Between a handling robot and its cabinet, five lines lie on the floor of a walkway: a 30 mm motor cable, two cables of 12 and 14 mm, an 18 mm air hose and a 6 mm earth lead. Side by side, with gaps, they take up 190 mm. We need a cover for the first 1.5 m from the edge of the robot's floor plate.

People step on it, so allow 1 kN from one shoe, 100 mm wide. Keep it under 80 mm high and 300 mm wide. The lines enter and leave at its ends. Fitters must get at them without tools, and the floor may not be drilled. Coolant drips on it. 400 a year.

A channel open at the bottom and at both ends covers the lines: one laser-cut blank and two bends. It is 1,525 mm long, 268 wide and 70 high outside, which leaves 262 × 67 mm for the lines.

The shoe sets the sheet. It is worst with all the weight on the ball of the shoe, about 100 mm long, in the middle of the span. If only the 100 mm strip under it carries the load, the bending stress in 3 mm sheet is 1,000 × (262 / 4 − 100 / 8) / (100 × 3² / 6) = 353 MPa. S355 only just takes that, but the sheet beside the strip carries a share too. In 2 mm sheet it would be 795 MPa, and the top would stay dented.

There are no holes or feet. With its grit and rubber the cover weighs about 15 kg, and one person can lift it off. Powder coating keeps the coolant from the steel.

Smooth powder coating is slippery under coolant, so the whole top has a gritted anti-slip coat over it, about 1 mm thick. And bare steel edges slide on a wet floor: at a friction of 0.2, a push of 15 × 9.81 × 0.2 = 29 N moves the cover. So both lower edges have a push-on strip of NBR rubber, which withstands coolant. At a friction of about 0.5, it takes 15 × 9.81 × 0.5 = 74 N to move the cover. With 3 mm of rubber under and beside each edge, and the grit on top, the cover is 74 mm high and 274 wide, still within the limits. Between the strips, 256 mm of floor is left for the lines, which take up 190.

The part in CadQuery (millimetres):

```python
"""Floor duct."""

import cadquery as cq

DUCT_L = 1525
DUCT_W = 268
DUCT_H = 70  # of the sheet: push-on rubber strips add 3 under its lower edges, the gritted coat 1 on top
DUCT_T = 3


def make_floor_duct():
    inside = (
        cq.Workplane("XY")
        .box(DUCT_L, DUCT_W - 2 * DUCT_T, DUCT_H - DUCT_T, centered=(False, True, False))
        .edges("|X and >Z")
        .fillet(DUCT_T)
    )
    return (
        cq.Workplane("XY")
        .box(DUCT_L, DUCT_W, DUCT_H, centered=(False, True, False))
        .edges("|X and >Z")
        .fillet(2 * DUCT_T)
        .cut(inside)
    )


result = make_floor_duct()
```
